A rider's platform hangs off the end of a field robot. This rail links the robot's bolted flange to the platform's left post; two are used, one 245 mm above the other.

Work from the flange's face and its vertical centre plane. The rail starts on the flange 58 mm left of that plane. It ends on the post's flat face, which is parallel to the flange, 256 mm out, with the post's centre 35 mm left. The post is 25.4 mm wide. The rail runs level.

With a 1,000 N rider at the outer left edge, allow 2.3 kN along the rail and 0.5 kN across it vertically. Mud, rain, boots. Forty a year.

The two ends are 23 mm out of line over 256 mm, so a straight rail leans 5.1°. I cut both ends to that angle, parallel to each other, and the rail sits flat on flange and post. A bent rail would add an operation and be weaker.

The section is 25.4 mm square S235 tube with a 2.1 mm wall, as wide as the post it lands on. The length is 257 mm. Along the rail, 2.3 kN on about 190 mm² gives 12 MPa. With both ends welded, 0.5 kN across bends it with 500 × 0.257/2 = 64 N m, or 49 MPa. Together that is about 61 MPa, which leaves room for a rider who jumps on.

It needs two saw cuts and no holes.

The model, in FreeCAD:

```python
"""Left hanger rail.

Drawn along z from the middle of its flange end, which is the origin; x points toward the flange's centre plane and y up.
The end points below are counted from the robot's middle and only set the length and the angle.
"""

import math

import FreeCAD as App
import Part
from FreeCAD import Vector

P6 = 6.35
T25 = 25.4
LIGHT_TUBE = {"w": T25, "h": T25, "wall": 2.1, "r": 3}
HALF_BASE = 1120
FLANGE_Y = 207
STEP_X = (-35, 213)
STEP_Y = (-1602, -1890)
HANGER_X = 58
HANGER_Y = -HALF_BASE - FLANGE_Y - P6
Y = Vector(0, 1, 0)


def rounded_bar(w, h, r, length):
    """A bar along z with rounded corners, 200 too long at each end."""
    bar = Part.makeBox(w, h, length + 400, Vector(-w / 2, -h / 2, -200))
    return bar.makeFillet(r, [e for e in bar.Edges if e.BoundBox.ZLength > length])


def sawn(section, length, start=0, end=0):
    """A length of stock along z, mitred about y; angles in radians."""
    w, h, wall, r = section["w"], section["h"], section["wall"], section["r"]
    tube = rounded_bar(w, h, r, length).cut(rounded_bar(w - 2 * wall, h - 2 * wall, r - wall, length))

    # The space between the two saw cuts, wider than the stock
    low, high = w * math.tan(start), w * math.tan(end)
    between = Part.Face(Part.makePolygon([
        Vector(-w, -h, -low),
        Vector(w, -h, low),
        Vector(w, -h, length + high),
        Vector(-w, -h, length - high),
        Vector(-w, -h, -low),
    ])).extrude(Vector(0, 2 * h, 0))
    return tube.common(between)


def hanger_ends(k):
    """Where the left (0) or right (1) hanger rail leaves the flange and meets its post."""
    return Vector((2 * k - 1) * HANGER_X, HANGER_Y, 0), Vector(STEP_X[k], STEP_Y[0] + T25 / 2, 0)


def leaning_tube(a, b, normal):
    """A light tube along z, as long as from a to b, cut to fit between two faces with that normal."""
    angle = (b - a).getAngle(normal)
    return sawn(LIGHT_TUBE, (b - a).Length, angle, angle)


result = leaning_tube(*hanger_ends(0), Vector(0, -1, 0))
Part.show(result)
```
